In a toy puppy's neck, a fixed upright post holds back the forked end of a link as the head turns, and so makes the eyes shift. Design that post. Heights are from the middle plane of the link.

- The neck's ABS roof has a hole of 1.55 mm. The roof's underside is 4.2 mm up; a counterbore of 2.6 mm has its floor at 5.9 mm, and the outer surface is at 7.0 mm over the hole's middle. That surface is part of a ball of 9 mm radius and falls to 6.4 mm at the counterbore's front edge. Nothing may stand out of it.
- The link is 1.2 mm thick. Its fork has a slot of 1.7 mm and must bear over its full thickness.
- A moving lever passes 1.6 mm below the middle plane.
- A child who rubs hard on one eye puts 6 N sideways on the post at the link.
- The post goes in last, from above, and then stays for good.
- Quantity: 200,000 a year.

The post is a cantilever: 6 N at 4.2 mm below the roof is 25 N·mm. On 1.5 mm diameter that is 76 MPa, about twice what ABS can take, so moulding it with the roof is out. Steel carries it easily.

I head it from C10C wire in one blow. The shank is 1.5 mm across, which leaves 0.1 mm a side in the fork. The head, 2.4 by 0.5 mm, stops on the counterbore's floor and stays 0.6 mm under the surface at its middle and 0.2 mm at its chamfered front edge. It sets the depth, so the assembler only drops the pin in and bonds it.

The shank is 6.9 mm long and ends 1.0 mm below the link's middle. Its 0.3 mm chamfer starts just under the link, so the fork bears on full diameter, and 0.6 mm is left over the lever. Zinc plating protects it.

CAD program (CadQuery, mm):

```python
"""Finger pin, from under its head, which seats 5.9 mm above the link's middle plane; z runs down to the tip."""

import cadquery as cq

LEAD = 0.3
FINGER_D = 1.5
FINGER_L = 6.9
FINGER_HEAD_D = 2.4
FINGER_HEAD_H = 0.5


def headed_pin(head_d, head_h, d, length):
    """From under its head along z."""
    head = cq.Workplane("XY").circle(head_d / 2).extrude(-head_h)
    shank = cq.Workplane("XY").circle(d / 2).extrude(length)
    return head.union(shank).faces("<Z or >Z").edges().chamfer(LEAD)


result = headed_pin(FINGER_HEAD_D, FINGER_HEAD_H, FINGER_D, FINGER_L)
```
